A plastic basin lies on its side around the grater's head, and something has to hold it to the stand. Datum: the horizontal spindle axis, seen from the front.

- The stand's front member is steel, with an upright face 32 mm high whose top edge is 92 mm below the axis.
- The basin's floor bears on the front of your part with four M6 screws, at 96 mm either side and at 72 above and 48 below the axis. That seat is a round recess in the floor, 138 mm in radius about the axis.
- A 32 mm spindle turns on the axis and passes through. The basin's own hole around it is 38 mm.

The basin weighs about 0.6 kg and may hold 1 kg of wet gratings, centred roughly 100 mm in front. Juice may run down it. Annual quantity 1,500.

One flat plate, welded upright to the front member, reaches all four screws without a bend. I laser-cut it from 3 mm S235 and paint it after welding.

The load is small: 16 N at 100 mm is 1.6 N m, about 6 MPa where the plate leaves the frame, some 173 mm wide there. The outline therefore follows the interfaces. It leaves at least 14 mm from each screw centre to the edge, with corners rounded at 14. The farthest point is then 134 mm from the axis, inside the basin's 138 mm recess.

Below the screws the sides taper to a foot 150 mm wide before rounding. It ends 107 mm under the axis, so 15 mm overlaps the frame's face for the weld.

The centre hole is 42 mm. It clears the spindle by 5 mm all round, and its edge stays 2 mm back from the basin's hole. The screw holes are 6.6 mm, plain clearance for M6.

The model, in CadQuery:

```python
"""Basin bracket."""

import cadquery as cq

PLATE_T = 3
SCREW_HOLE = 6.6
SCREW_PITCH = (192, 120)
SCREW_RISE = 12
SCREW_HOLES = [(x * SCREW_PITCH[0] / 2, y * SCREW_PITCH[1] / 2 + SCREW_RISE) for x in (-1, 1) for y in (-1, 1)]
BRACKET_EDGE, BRACKET_FOOT, BRACKET_DROP, BRACKET_HOLE = 14, 150, 107, 42

x, y = (pitch / 2 + BRACKET_EDGE for pitch in SCREW_PITCH)
side = [(BRACKET_FOOT / 2, -BRACKET_DROP), (x, SCREW_RISE - y), (x, SCREW_RISE + y)]
bracket = (
    cq.Workplane("XY")
    .polyline([*side, *[(-u, v) for u, v in reversed(side)]])
    .close()
    .extrude(PLATE_T)
    .edges("|Z")
    .fillet(BRACKET_EDGE)
    .faces(">Z")
    .workplane(origin=(0, 0, 0))
    .hole(BRACKET_HOLE)
    .pushPoints(SCREW_HOLES)
    .hole(SCREW_HOLE)
)

result = bracket
```
